A blade antenna stands upright outside a drone's body, just above an arm. Design what holds it. Datum: the body's flat outer wall, x outward, z up from 1 mm above the arm's top.

- Wall: 2 mm thick. Two 2.9 × 9.5 mm tapping screws come through it from inside at z 31 and 53, and the antenna's thin lead, in a sleeve of about 4 mm, at z 23.
- Antenna: 13 deep, 20 wide, 110 long, 14 g. Its foot is centred at x 13, z 4, and it leans outward by 3.5°. An M3 thread in its foot takes a screw from below; the head may not touch the arm. Its lead, 1.8 mm thick, comes straight out of its back at z 23.
- The bracket must not shield the radio signal.
- Rain, propeller wash, -20 to 45 °C.
- 180 a year.

The signal rules out metal, and a leaning pocket with a cross slot behind it is awkward to mill or mould for 180 a year. I sinter it in PA12, printed on its back.

A plate 6 mm thick, 24 wide and 61 high lies on the wall. At its foot a 3 mm shelf carries the antenna, with a 3.4 mm hole for the M3 screw. An M3 button head then ends just above the arm.

One screw can't steady a 110 mm blade, so a band from about z 42 to 59 goes round its back and sides. The pocket has 0.2 mm of play a side, and the band's side walls are 1.8 mm.

The band is open at the front. Through a closed one the antenna would have to slide down from above, and its 1.8 mm lead would find at most 0.4 mm of room behind the blade. So the lead goes through its hole first, the blade is laid in from the front, and a cable tie holds it. The band's sides end 2 mm short of the blade's front, so that the tie bears on the blade. Across the band's back the tie has a slot 3 mm high at z 46, from x 6 to 7.5, which leaves over 1.2 mm of wall behind the pocket. The way round is about 75 mm, near the limit of a 100 mm tie, so I take a UV-resistant one of 2.5 × 150 mm.

The wall's screws reach 7.5 mm into the bracket, more than the plate's 6 mm. The lower one therefore ends in a round boss that brings the depth to 7.6 mm, and the upper one runs into the solid back of the band. Their pilot holes are 2.3 mm, and the lead has a 4 mm hole.

The part in CadQuery (millimetres):

```python
"""Antenna bracket. x = 0 lies on the body's corner facet."""

import cadquery as cq

CLEAR = {3: 3.4, 4: 4.5, 5: 5.5}
TAPPING_PILOT = 2.3
BRACKET_H = 61
BRACKET_T = 6
BRACKET_FOOT = 4
BAND = (42, 59)
TIE_SLOT, TIE_SLOT_DEEP = (44.5, 47.5), 1.5  # a 2.5 mm cable tie goes through it, across the band's back
BRACKET_SCREWS = (31, 53)
COAX_Z = 23
COAX_HOLE = 4
ANTENNA_W, ANTENNA_T, ANTENNA_L, ANTENNA_LEAN, ANTENNA_AT = 20, 13, 110, 3.5, 13

ANTENNA_SEAT = cq.Plane(cq.Location((ANTENNA_AT, 0, BRACKET_FOOT), (0, ANTENNA_LEAN, 0)))

half = ANTENNA_W / 2
bracket = cq.Workplane("XY").box(BRACKET_T, 2 * (half + 2), BRACKET_H, centered=(False, True, False))
peg = cq.Workplane("YZ").center(0, BRACKET_SCREWS[0]).circle(7 / 2).extrude(BRACKET_T + 1.6)

foot = cq.Workplane(ANTENNA_SEAT).center(-2, 0).rect(ANTENNA_T + 4, ANTENNA_W + 4).extrude(-3)
# open at the front; its sides end 2 short of the blade's front, for the tie to bear on the blade
band = (
    cq.Workplane(ANTENNA_SEAT)
    .workplane(offset=BAND[0] - BRACKET_FOOT)
    .center(-4.5, 0)
    .rect(ANTENNA_T + 5, ANTENNA_W + 4)
    .extrude(BAND[1] - BAND[0])
)
antenna = cq.Workplane(ANTENNA_SEAT).rect(ANTENNA_T + 0.4, ANTENNA_W + 0.4).extrude(ANTENNA_L)
foot_hole = cq.Workplane(ANTENNA_SEAT).circle(CLEAR[3] / 2).extrude(-6)

screw_holes = (
    cq.Workplane("YZ")
    .pushPoints([(0, z) for z in BRACKET_SCREWS])
    .circle(TAPPING_PILOT / 2)
    .extrude(ANTENNA_AT)
)
coax_hole = cq.Workplane("YZ").center(0, COAX_Z).circle(COAX_HOLE / 2).extrude(BRACKET_T + 1)
tie_slot = cq.Workplane("XY", origin=(BRACKET_T, 0, TIE_SLOT[0])).box(
    TIE_SLOT_DEEP, 2 * (half + 3), TIE_SLOT[1] - TIE_SLOT[0], centered=(False, True, False)
)

result = (
    bracket.union(peg)
    .union(foot)
    .union(band)
    .cut(antenna)
    .cut(foot_hole)
    .cut(screw_holes)
    .cut(coax_hole)
    .cut(tie_slot)
)
```
